This is the pressure body of a nitrogen cylinder that helps to hold up a robot's arm, rated for 350 bar and proof tested at 500. A cap and a gland screw into its ends, and their 85 mm shoulders stand 416 mm apart; measured inward from each shoulder, the M74 × 1.5 thread lies at 4 to 20 mm, and a 70 mm land with an O-ring at 32 to 37 mm follows. A guide band on the rod's head slides in the same 70 mm bore. The cylinder swings in a slot 104 mm wide, in a dusty hall at up to 50 °C; 300 are made a year.

Both end pieces have the same thread and land, so the barrel is a symmetrical tube, 416 mm long with a 70 mm bore. I take cold-drawn S355 cylinder tube, which needs only its ends turned and its bore ground for the O-rings and the guide band.

An outside of 85 mm matches the shoulders and leaves a wall of 7.5 mm. At 350 bar the hoop stress at the bore is 35 × (42.5² + 35²) / (42.5² − 35²) = 183 MPa. At the 500 bar proof it is 261, still below 355.

The thinnest section is the relief behind each thread, with 5.2 mm of wall. It lies outside the O-ring, so it carries only the end force: 135 kN over 1,304 mm² is 103 MPa at 350 bar.

Behind the relief the bore narrows over a short taper, from 71.2 to 70 mm. That squeezes the O-ring in gently after it has passed the thread.

CAD program (build123d, mm):

```python
"""Balancer barrel."""

from collections import namedtuple
from math import acos, sin, tan
from build123d import *

BARREL_D = 85
BARREL_BORE = 70
BARREL_LENGTH = 416
BARREL_THREAD = 74
BARREL_THREAD_LENGTH = 24


def rounded_edges(points):
    """The edges round corners (x, y) or (x, y, radius); the last leads back to the first corner."""
    spots, edges, ends = [Vector(*p[:2]) for p in points], [], []
    for k, corner in enumerate(spots):
        radius = points[k][2] if len(points[k]) > 2 else 0
        back, ahead = (spots[k - 1] - corner).normalized(), (spots[(k + 1) % len(spots)] - corner).normalized()
        if radius:
            half = acos(back.dot(ahead)) / 2
            ends.append((corner + back * (radius / tan(half)), corner + (back + ahead).normalized() * (radius / sin(half) - radius), corner + ahead * (radius / tan(half))))
        else:
            ends.append((corner,))
    for k, end in enumerate(ends):
        if len(end) == 3:
            edges.append(Edge.make_three_point_arc(*end))
        edges.append(Edge.make_line(end[-1], ends[(k + 1) % len(ends)][0]))
    return edges


def rounded(points):
    return Face(Wire(rounded_edges(points)))


def turned(profile, plane=Plane.XY):
    """A profile of corners (radius, height) or (radius, height, blend), revolved about the plane's z."""
    return Solid.revolve(plane * (Plane.XZ * rounded(profile)), 360, Axis(plane.origin, plane.z_dir))


def machine(features):
    """Takes the features off the part that is being built."""
    add([solid for feature in features for solid in feature.solids()], mode=Mode.SUBTRACT, clean=False)


Lathe = namedtuple("Lathe", "outside inside")


def lathe_body(piece):
    inside = piece.inside or [(0, piece.outside[0][1]), (0, piece.outside[-1][1])]
    return turned([*piece.outside, *reversed(inside)])


def band(d, low, high, c=0.5):
    """A diameter with both edges chamfered; a negative chamfer suits a bore."""
    return [(d / 2 - c, low), (d / 2, low + abs(c)), (d / 2, high - abs(c)), (d / 2 - c, high)]


def barrel_mouth():
    r = BARREL_THREAD / 2
    return [(r + 0.5, 0), (r, 0.5), (r, BARREL_THREAD_LENGTH - 4), (r + 0.3, BARREL_THREAD_LENGTH - 4), (r + 0.3, BARREL_THREAD_LENGTH),
            (BARREL_BORE / 2 + 0.6, BARREL_THREAD_LENGTH), (BARREL_BORE / 2, BARREL_THREAD_LENGTH + 2.5)]


BARREL = Lathe(band(BARREL_D, 0, BARREL_LENGTH), [*barrel_mouth(), *[(r, BARREL_LENGTH - z) for r, z in reversed(barrel_mouth())]])
piece = BARREL
features = ()

with BuildPart() as part:
    add(lathe_body(piece))
    if features:
        machine(features)

result = part.part
```
